- Purpose: keep 100 glass tubes upright in a lift-out rack, by holding them a second time below its top deck.
- Datum: the rack's middle; heights from its feet.
- Tubes: 15 mm in diameter, 10 x 10 at 20 mm pitch, centred at x 60. The top deck, at 76, has 15.8 mm holes, and the rims are at 105. A rim may lean no more than 1 mm off centre.
- Trough: 102 x 202, centred at x -94, passes down through the deck.
- Position: top face at 26, spot welded between two end walls 322 apart inside and 204 wide.
- The tray round the rack has walls up to 15.2, and their rims reach out from y ±111.
- Environment: spilled solvent, frequent washing.
- Yearly number: 300.

The two decks are 50 mm apart. With 0.4 mm of play each way in both, a tube leans 0.8 in 50, and its rim, 29 mm above the top deck, is 0.4 + 0.46 = 0.86 mm off centre. So the same 15.8 mm holes will do here, and a tube that enters the upper hole finds the lower one. The trough gets an opening of 103.5 x 207 mm.

I cut the deck from 1 mm stainless sheet by laser, like any plate with this many holes. All four edges are bent down. At the ends they make laps 10 mm high and 200 long, which lie flat on the end walls for spot welding. Front and rear get lips 8 mm deep, which stiffen the sheet between the ends. They stop at a height of 18, so they pass 2.8 mm above the tray's rims. Polishing follows the welding.

The ten holes at x 150 end 1.1 mm from the start of the bend of the lap beside them. Sheet of 1 mm needs at least 2 mm there, or bending pulls the holes out of round. So the laser also cuts a slot beside each of the ten, 10 mm long and as wide as the bend, which is about 2.2 mm in the blank. The metal at the hole stays flat, and the bend that remains is nowhere nearer to a hole than 2.4 mm. The lap keeps 100 mm of its 200 mm of bend, enough for a deck that only steadies the tubes.

The part in build123d (millimetres):

```python
"""Lower deck, about the rack's middle; z = 0 is its top face, 26 above the rack's feet."""

from build123d import *

PITCH = 20
ROWS = 10
TUBE_HOLE = 15.8
FIELD_X = 60
RACK, RACK_T = (324, 224), 1
DECK_LIP, LAP = 7, 10
RELIEF = 10  # length of the slots in the right lap's bend
END_WALL = 204
TROUGH, TROUGH_X, TROUGH_PLAY = (102, 202, 91), -94, (1.5, 5)
CUT = Mode.SUBTRACT


def folded(line, t, r):
    """Section of a bent sheet: line is one of its faces, the metal lies to the right of it, r is the inside radius."""
    points = [Vector(p) for p in line]
    ways = [(b - a).normalized() for a, b in zip(points, points[1:])]
    rights = [Vector(w.Y, -w.X) for w in ways]
    other = [p + (a + b) * (t / (1 + a.dot(b))) for p, a, b in zip(points, rights[:1] + rights, rights + rights[-1:])]
    with BuildSketch() as section:
        Polygon(*other, *points[::-1], align=None)
        for p, q, a, b in zip(points[1:], other[1:], ways, ways[1:]):
            inner, outer = (p, q) if a.cross(b).Z > 0 else (q, p)
            fillet(section.vertices().sort_by_distance(inner)[0], r)
            fillet(section.vertices().sort_by_distance(outer)[0], r + t)
    return section.sketch


def circles(d, places):
    with BuildSketch() as s:
        with Locations(*places):
            Circle(d / 2)
    return s.sketch


TUBES = [(FIELD_X + PITCH * (i - (ROWS - 1) / 2), PITCH * (j - (ROWS - 1) / 2)) for j in range(ROWS) for i in range(ROWS)]


def deck_holes():
    with BuildSketch() as s:
        add(circles(TUBE_HOLE, TUBES))
        with Locations((TROUGH_X, 0)):
            RectangleRounded(TROUGH[0] + TROUGH_PLAY[0], TROUGH[1] + TROUGH_PLAY[1], 1)
    return s.sketch


x, y = RACK[0] / 2 - RACK_T, RACK[1] / 2
with BuildPart() as p:
    with BuildSketch(Plane.YZ):
        add(folded([(-y, -DECK_LIP - 1), (-y, 0), (y, 0), (y, -DECK_LIP - 1)], RACK_T, RACK_T))
    extrude(amount=x - 2 * RACK_T, both=True)
    with BuildSketch(Plane.XZ):  # laps for spot welding
        add(folded([(-x, -LAP), (-x, 0), (x, 0), (x, -LAP)], RACK_T, RACK_T))
    extrude(amount=END_WALL / 2 - 2, both=True)
    with BuildSketch():
        add(deck_holes())
    extrude(amount=-RACK_T, mode=CUT)
    with Locations(*((x, v, 0) for u, v in TUBES[ROWS - 1::ROWS])):  # slots through the bend keep the holes beside it round
        Box(4 * RACK_T, RELIEF, 4 * RACK_T, mode=CUT)

result = p.part
```
